Between a viewport's glass and the aluminium flange that holds it, something soft must keep metal off the glass and press the glass evenly onto its O-ring when the chamber is vented. The glass is 54 mm across and lies in a pocket of 54.5 mm, 1.2 mm short of the pocket's shoulder; the shoulder has a 42 mm opening, and the middle 40 mm must stay clear for the view. The place is on the air side at about 45 °C, the squeeze is permanent, and 40 pieces are needed a year.

A flat ring cut from 1.5 mm rubber sheet fills the 1.2 mm gap with 0.3 mm of squeeze, or 20%. That takes up small differences in the glass and in the pocket's depth, and still presses all round. FKM suits a joint that stays warm and squeezed for years, as it takes little permanent set at 45 °C.

The outside is 54 mm, like the glass, so the pocket centres it. The inside is 44 mm, not the shoulder's 42 mm, because rubber keeps its volume: squeezed to 1.2 mm, the ring first fills the pocket's play and then spreads inward to about 42 mm. A ring cut at 42 mm would bulge to about 39 mm and show in the 40 mm view.

The part in build123d (millimetres):

```python
"""Viewport washer."""

from build123d import *

VIEW_BORE = 40
VIEW_GLASS = (54, 8)
VIEW_WASHER_T = 1.5


def span(size):
    return sorted(size) if isinstance(size, (tuple, list)) else (-size, size)


def ring(inside, outside, z, mode=Mode.ADD):
    low, high = span(z)
    turned([(inside / 2, low), (outside / 2, low), (outside / 2, high), (inside / 2, high)], mode=mode)


def turned(profile, frame=Location(), mode=Mode.ADD):
    """A profile of (radius, z), revolved about the frame's z."""
    with BuildSketch(Plane(frame * Plane.XZ.location)) as outline:
        Polygon(*profile, align=None)
    revolve(outline.sketch.faces(), frame.z_axis, mode=mode)


with BuildPart() as washer:
    ring(VIEW_BORE + 4, VIEW_GLASS[0], (0, VIEW_WASHER_T))

result = washer.part
```
